- Job: holds up one end of a fixed cross beam on a welded bed, level with a second beam that travels on guides.
- Datum: the beam's centreline. The bed's tube, 100 wide, ends 10 mm inboard of it, so support is possible only further inboard.
- The beam's saddle lies 49 mm above the tube. Its machined underside reaches 40 mm from the tube's centreline toward the bed's middle; beyond that it hangs 3 mm lower.
- The saddle has 9 mm holes at 95.5 and 140.5 inboard, 28.5 to either side of the tube's centreline, and takes a 6 mm dowel at 118 on the centreline.
- Load: 2,000 N down, acting up to 100 mm outboard of the datum.
- The beam must stand square to the guide rails.
- 80 a year, two per machine.

The load hangs outboard of anything I can stand on, so this seat must hold down as well as up. It is a solid steel block, 138 x 76 x 49 mm, reaching from 20 to 158 mm inboard. The width of 76 keeps it 2 mm inside the saddle's machined face.

Tipping is about the outer edge, 120 mm from the load line: 2,000 x 120 = 240 N·m. Four M8 screws, 75.5 and 120.5 mm from that edge, share it at about 720 N for the most loaded, which is little for an M8.

The block is welded to the bed with 1 mm left on its top. Only then is the top milled to 49 mm above the tube, in one plane with the other seat's, and are the four M8 holes, 20 deep, and the 6 mm dowel hole made, set square to the line of the rails. A top or holes finished earlier would move with the weld. The resin under the rails, 3 mm thick, is poured last, to bring the guide blocks level with the seats.

The part in FreeCAD (millimetres):

```python
"""Beam seat. Stands under the fixed beam's saddle where the travelling beam has its inner guide block."""

import FreeCAD as App
import Part
from FreeCAD import Vector

BOTH = (-1, 1)


def four(a, b):
    """The corners of an a x b hole pattern."""
    return [(i * a / 2, j * b / 2) for i in BOTH for j in BOTH]


def row(count, pitch):
    """Evenly spaced places about 0."""
    return [(k - (count - 1) / 2) * pitch for k in range(count)]


PITCH = {3: 0.5, 4: 0.7, 5: 0.8, 6: 1, 8: 1.25, 10: 1.5, 12: 1.75, 20: 2.5}  # ISO 261
DOWEL_D = 6
GUIDE_25_HEIGHT, GUIDE_25_HOLES = 36, four(57, 45)  # HGR25 with HGW25CC
BED_TOP = 530
PAD_T = 10
PAD_Z = BED_TOP + PAD_T
RESIN_T = 3
X_RAIL_Z = PAD_Z + RESIN_T
SEAT_Z = X_RAIL_Z + GUIDE_25_HEIGHT
X_BLOCKS = row(2, 236)
SADDLE_HOLES = [(u + b, a) for u in X_BLOCKS for a, b in GUIDE_25_HOLES]
SEAT_U, SEAT_W = (-158, -20), 76


def drill(shape, d, spots, depth, sink=0, pitch=0):
    """Blind holes down from spots. sink: diameter of a 90 degree mouth. The holes end in the drill's point."""
    mouth = [(sink / 2, 0), (d / 2, (sink - d) / 2)] if sink else [(d / 2, 0)]
    core = (d - pitch) / 2
    floor = [(core, depth)] if pitch else []
    profile = [(0, 0), *mouth, (d / 2, depth), *floor, (0, depth + 0.6 * core), (0, 0)]
    face = Part.Face(Part.makePolygon([Vector(r, 0, -z) for r, z in profile]))
    tool = face.revolve(Vector(0, 0, 0), Vector(0, 0, 1), 360)
    return shape.cut([tool.translated(Vector(*spot)) for spot in spots])


def tap(shape, m, spots, depth):
    return drill(shape, m, spots, depth, pitch=PITCH[m])


height = SEAT_Z - BED_TOP
part = Part.makeBox(SEAT_U[1] - SEAT_U[0], SEAT_W, height, Vector(SEAT_U[0], -SEAT_W / 2, -height))
part = tap(part, 8, [(u, y, 0) for u, y in SADDLE_HOLES if u < 0], 20)
part = drill(part, DOWEL_D, [(X_BLOCKS[0], 0, 0)], 14, sink=DOWEL_D + 0.8)

result = part
Part.show(result)
```
